- Sole link between the drive wheel and the idler of a small track unit; it lies outside both.
- Datum: the wheel's axis, at the track's outer edge; depth is positive outward.
- Pivot axle: root 8 mm across, from −1.5 to 5.5. Idler axle: root 7 mm, from −0.5 to 5.5, and 74.7 away. They must be parallel.
- Wheel: hub 21 across, ending at −1. Rim from radius 18.5 to 24.4, ending at 0. Open between them to −13.
- Idler: boss 16 across, ending at −0.5.
- Nothing beyond about 6: the vehicle has such a unit on either side, with 143 between their datums, and is to be about 155 wide. The track's runs stay at least 8 mm from the line between the axles.
- The track pulls the axles together with 9.2 N at depth −10. They may lean about 1° under it.
- Knocks: 9 N sideways at the idler; 0.48 N m of twist.
- Yearly need: 40.

The track pulls well inside the bar, so bending stiffness decides the section. A plain 13 × 5 mm strip has a second moment of area of 135 mm⁴. A triangular ridge 3.5 mm high on the inner face raises it to about 378 mm⁴ and holds the lean to about 1°. The ridge stops between 16 and 26 mm from the pivot, where the wheel's rim passes.

PETG is filament printed solid, on the outer face. A 9 N side knock gives about 11 MPa in the plain section beside the pivot boss.

Two 12 mm bosses deepen the blind axle seats and stay 0.5 mm clear of wheel and idler. Both seats are reamed 0.03 mm under size in one set-up on the mill, which makes the axles parallel. They leave a 1 mm skin, so the outer face stays closed. It lies at 6.5, which makes the vehicle 156 mm wide, within 1% of the 155 asked.

The part in CadQuery (millimetres):

```python
"""Bar. z = 0 is the outer face, at the brief's depth 6.5, and z points inward; the pivot is at the origin."""

import cadquery as cq

LEAD_IN = 0.4
TIGHT = 0.03  # the axles' seats are reamed so much under size
TRACK_IN, TRACK_W = 51.5, 20  # inner edge from the vehicle's middle plane, width; their sum is the place of the brief's datum
POD_LENGTH = 74.7
HUB_END = 19
IDLER_W = 12
IDLER_LONG = 15.5
IDLER_IN = TRACK_IN + (TRACK_W - IDLER_W) / 2
BAR_IN, BAR_T, BAR_H, BAR_END, BAR_R = 73, 5, 13, 7, 2.5
BAR_BOSS_D, BAR_GAP, BAR_SKIN = 12, 0.5, 1  # bosses round the axles' roots; their gap to wheel and idler; left under the roots
RIB_SPANS, BAR_RIB = ((11.5, 16), (26, 62)), 3.5  # a ridge on the inner face, broken at the wheel's rim; with it the track bows the bar under 1 degree
PIVOT_ROOT = 8
IDLER_ROOT = 7
STUD_CHAMFER = 0.3
IDLER_OUT = IDLER_IN + IDLER_LONG
BAR_OUT = BAR_IN + BAR_T
BAR_SEATS = [(0, PIVOT_ROOT, BAR_OUT - TRACK_IN - HUB_END - BAR_GAP), (POD_LENGTH, IDLER_ROOT, BAR_OUT - IDLER_OUT - BAR_GAP)]  # place, root, top of its boss

bar = (
    cq.Workplane("XY", origin=(POD_LENGTH / 2, 0, 0))
    .box(POD_LENGTH + 2 * BAR_END, BAR_H, BAR_T, centered=(True, True, False))
    .edges("|Z")
    .fillet(BAR_R)
    .faces("<Z")
    .edges()
    .chamfer(LEAD_IN)
)
for start, end in RIB_SPANS:
    rib = (
        cq.Workplane("YZ", origin=(start, 0, 0))
        .polyline([(-BAR_H / 2, BAR_T), (BAR_H / 2, BAR_T), (0, BAR_T + BAR_RIB)])
        .close()
        .extrude(end - start)
    )
    bar = bar.union(rib)
for x, root, top in BAR_SEATS:
    boss = cq.Workplane("XY", origin=(x, 0, BAR_T)).circle(BAR_BOSS_D / 2).extrude(top - BAR_T)
    bar = (
        bar.union(boss)
        .copyWorkplane(cq.Workplane("XY", origin=(x, 0, top)))
        .cskHole(root - TIGHT, root + 2 * STUD_CHAMFER, 90, depth=top - BAR_SKIN)
    )

result = bar
```
